Two folding blades are carried on each rotor of a spraying drone by a hub that sits on the motor's flat 40 mm pad; 12,000 are needed a year, for outdoor use in spray. From the pad and its axis, a 16 mm pilot stands 2 mm high, M4 threads lie at x and y = ±9.5 mm, and the blades pivot on M5 bolts at y = ±38 mm, their 20 mm washers starting 8.5 mm up, with eyes 22.5 mm across and 12.2 mm thick under a strap that joins both bolts at 22.5 mm. At 4,200 rpm each blade pulls outward with about 2 kN, the pair lifts 214 N and takes 9 N m, forward flight bends the hub once a turn, and each blade must swing 98 degrees either way from straight out but be stopped soon after.

A load that reverses once a turn, some 70 times a second at full speed, makes this a fatigue part. A casting's pores would start cracks, so the hub is forged in 6061-T6, then faced and drilled.

It is a plate 4 mm thick and 38 mm across, with a post at each end that rises to 8.5 mm and takes the blade's bolt. The outward pull is shared with the strap. Even if the plate took all 2 kN, its section across the pilot bore, 22 x 4 mm, would see 23 MPa.

Bending is the harder case, and it peaks where plate meets post. There the plate runs up with an 8 mm radius. In plan, one 12 mm radius leads from the disc into an 18 mm neck, and another from the neck into the round post. A 16 mm neck has no room for both: its sides would meet the post at a sharp inner corner of 40 degrees, 24 mm from the axis, where cracks could start. A ridge that stood square on the post's top would make another such corner, so its foot has a 1 mm radius. The life in fast forward flight still has to be tested.

A low ridge 14 mm inboard of each pivot rises to 13 mm, beside the blade's eye. The blade's neck meets it after about 105 degrees, so no separate stop is needed.

The part in CadQuery (millimetres):

```python
"""Propeller hub. The origin lies on the rotor's axis, 79 mm below the motor's pad (BELL_TOP)."""

import math
import cadquery as cq

CORE_DRAFT = 3
BELL_TOP = 79
PILOT_D = 16
HUB_SCREWS = [(x, y) for x in (-9.5, 9.5) for y in (-9.5, 9.5)]
HUB_FLAT, HUB_STOCK = 13.5, 1  # half length of the milled plate between the posts; what the mill takes off the forging
HUB_ROOT_R, HUB_WAIST_R = 8, 12  # radii where the plate runs up to each post, and at both ends of the neck between disc and post
HUB_D, HUB_T, POST_D, POST_TOP, BLADE_PIVOT = 38, 4, 21, 87.5, 38
STOP_BACK, STOP_HALF, STOP_TOP, STOP_ROOT_R = 14, 9, 92, 1  # a ridge on the neck stops each blade: from the pivot, half width of both, height, radius at its foot


def tan(angle):
    return math.tan(math.radians(angle))


def outline(z):
    """The forging's outline at height z; the draft moves every side inward."""
    by = (z - BELL_TOP + HUB_STOCK) * tan(CORE_DRAFT)
    disc_r, post_r, neck = HUB_D / 2 - by, POST_D / 2 - by, STOP_HALF - by
    waist_r = HUB_WAIST_R + by
    post_y = BLADE_PIVOT - 7  # each post is a slot from here to the pivot

    # centres of the radii at both ends of the neck
    waist_x = neck + waist_r
    disc_waist_y = math.sqrt((disc_r + waist_r) ** 2 - waist_x**2)
    post_waist_y = post_y - math.sqrt((post_r + waist_r) ** 2 - waist_x**2)

    # where those radii meet the disc and the post
    k = disc_r / (disc_r + waist_r)
    disc_x, disc_y = k * waist_x, k * disc_waist_y
    k = post_r / (post_r + waist_r)
    foot_x, foot_y = k * waist_x, post_y + k * (post_waist_y - post_y)

    wire = cq.Workplane("XY", origin=(0, 0, z)).moveTo(neck, disc_waist_y)
    for s in (1, -1):
        wire = (
            wire.lineTo(s * neck, s * post_waist_y)
            .tangentArcPoint((s * foot_x, s * foot_y), relative=False)
            .tangentArcPoint((s * post_r, s * post_y), relative=False)
            .lineTo(s * post_r, s * BLADE_PIVOT)
            .tangentArcPoint((-s * post_r, s * BLADE_PIVOT), relative=False)
            .lineTo(-s * post_r, s * post_y)
            .tangentArcPoint((-s * foot_x, s * foot_y), relative=False)
            .tangentArcPoint((-s * neck, s * post_waist_y), relative=False)
            .lineTo(-s * neck, s * disc_waist_y)
            .tangentArcPoint((-s * disc_x, s * disc_y), relative=False)
            .tangentArcPoint((-s * disc_x, -s * disc_y), relative=False)
            .tangentArcPoint((-s * neck, -s * disc_waist_y), relative=False)
        )
    return wire.close().val()


def pocket(length, height, radius):
    """A milled pocket across the hub, with rounded edges, standing on z = 0."""
    return (
        cq.Workplane("XY")
        .box(2 * HUB_D, length, height, centered=(True, True, False))
        .edges("|X")
        .fillet(radius)
    )


hub = cq.Workplane(obj=cq.Solid.makeLoft([outline(BELL_TOP), outline(STOP_TOP)], True))

# the plate between the posts, then the seat of each blade
hub = hub.cut(pocket(2 * (HUB_FLAT + HUB_ROOT_R), 3 * HUB_ROOT_R, HUB_ROOT_R).translate((0, 0, BELL_TOP + HUB_T)))
seat = pocket(2 * STOP_BACK, 2 * (STOP_TOP - POST_TOP), STOP_ROOT_R)
for side in (1, -1):
    hub = hub.cut(seat.translate((0, side * BLADE_PIVOT, POST_TOP)))

# pilot, screws and blade pivots; threads stand at their major diameter
holes = (
    cq.Workplane("XY", origin=(0, 0, BELL_TOP - 0.5))
    .circle(PILOT_D / 2)
    .pushPoints(HUB_SCREWS)
    .circle(4.3 / 2)
    .pushPoints([(0, BLADE_PIVOT), (0, -BLADE_PIVOT)])
    .circle(5 / 2)
    .extrude(STOP_TOP - BELL_TOP)
)

result = hub.cut(holes)
```
